We need the bearing eye for the closed end of a hydraulic cylinder in a grab. All distances are from the axis of its 40 mm pin.

The cylinder's flat end, 82.6 mm in diameter and made of S355, lies 30 mm away. The pin turns about 70° at each grip, in two bronze bushes of 44 mm outside diameter and 35 mm length. Along the pin there is 86 mm between two moving bars, and the eye mustn't rub on them. The cylinder pushes with 85 kN and pulls with 57 kN. An M8 × 1 grease nipple has to feed the gap between the bushes, from the side away from the cylinder.

Expect mud and dust. One per grab, 200 a year.

The eye is a short cross tube, turned from 76.2 mm S355 tube, which welds to the cylinder without special care. It is 84 mm long and so has 1 mm free on each side. The two bushes fit end to end with a space between them, where the nipple's hole enters, 135° round from the cylinder.

A flat is cut 30 mm from the pin's axis to seat on the cylinder's end. It leaves 8 mm of wall over the 44 mm bore, so the weld's heat doesn't reach a thin skin. The flat is 47 mm wide, and a seam runs along each edge of it. Each seam crosses 68 mm of the cylinder's end, so the pull loads them with 57,000 / (2 × 68) = 420 N per millimetre.

Welding pulls the eye out of round and out of square. The bore is therefore finished afterwards, with 1 mm lead-ins for pressing in the bushes.

The part in build123d (millimetres):

```python
"""Base eye."""

from build123d import *

LEAD_IN = 1.0  # chamfer at bores and ends
BUSH_D = 44
NIPPLE_D = 8
EYE_NIPPLE_ANGLE = 135
EYE_D = 76.2
EYE_FLAT = 30
BASE_EYE_LENGTH = 84


def half_section(*points):
    """The half section of a turned piece from (diameter, z) points, ready to revolve about z."""
    with BuildSketch(Plane.XZ) as sketch:
        with BuildLine():
            Polyline([(d / 2, z) for d, z in points], close=True)
        make_face()
    return sketch.sketch


def sleeve_section(bore, outside, length, inner=0.0, outer=0.0):
    """The half section of a ring, with a chamfer inside and outside at both ends."""
    inside = [(bore + 2 * inner, length), (bore, length - inner), (bore, inner), (bore + 2 * inner, 0)] if inner else [(bore, length), (bore, 0)]
    skin = [(outside - 2 * outer, 0), (outside, outer), (outside, length - outer), (outside - 2 * outer, length)] if outer else [(outside, 0), (outside, length)]
    return half_section(*skin, *inside)


length = BASE_EYE_LENGTH

with BuildPart() as part:
    revolve(sleeve_section(BUSH_D, EYE_D, length, LEAD_IN, LEAD_IN), Axis.Z)
    with Locations((EYE_FLAT, 0, 0)):  # weld land
        Box(EYE_D, EYE_D, length, align=(Align.MIN, Align.CENTER, Align.MIN), mode=Mode.SUBTRACT)
    with BuildSketch(Plane.YZ.rotated((0, 0, EYE_NIPPLE_ANGLE))):
        with Locations((0, length / 2)):
            Circle(NIPPLE_D / 2)
    extrude(amount=EYE_D, mode=Mode.SUBTRACT)

result = part.part
```
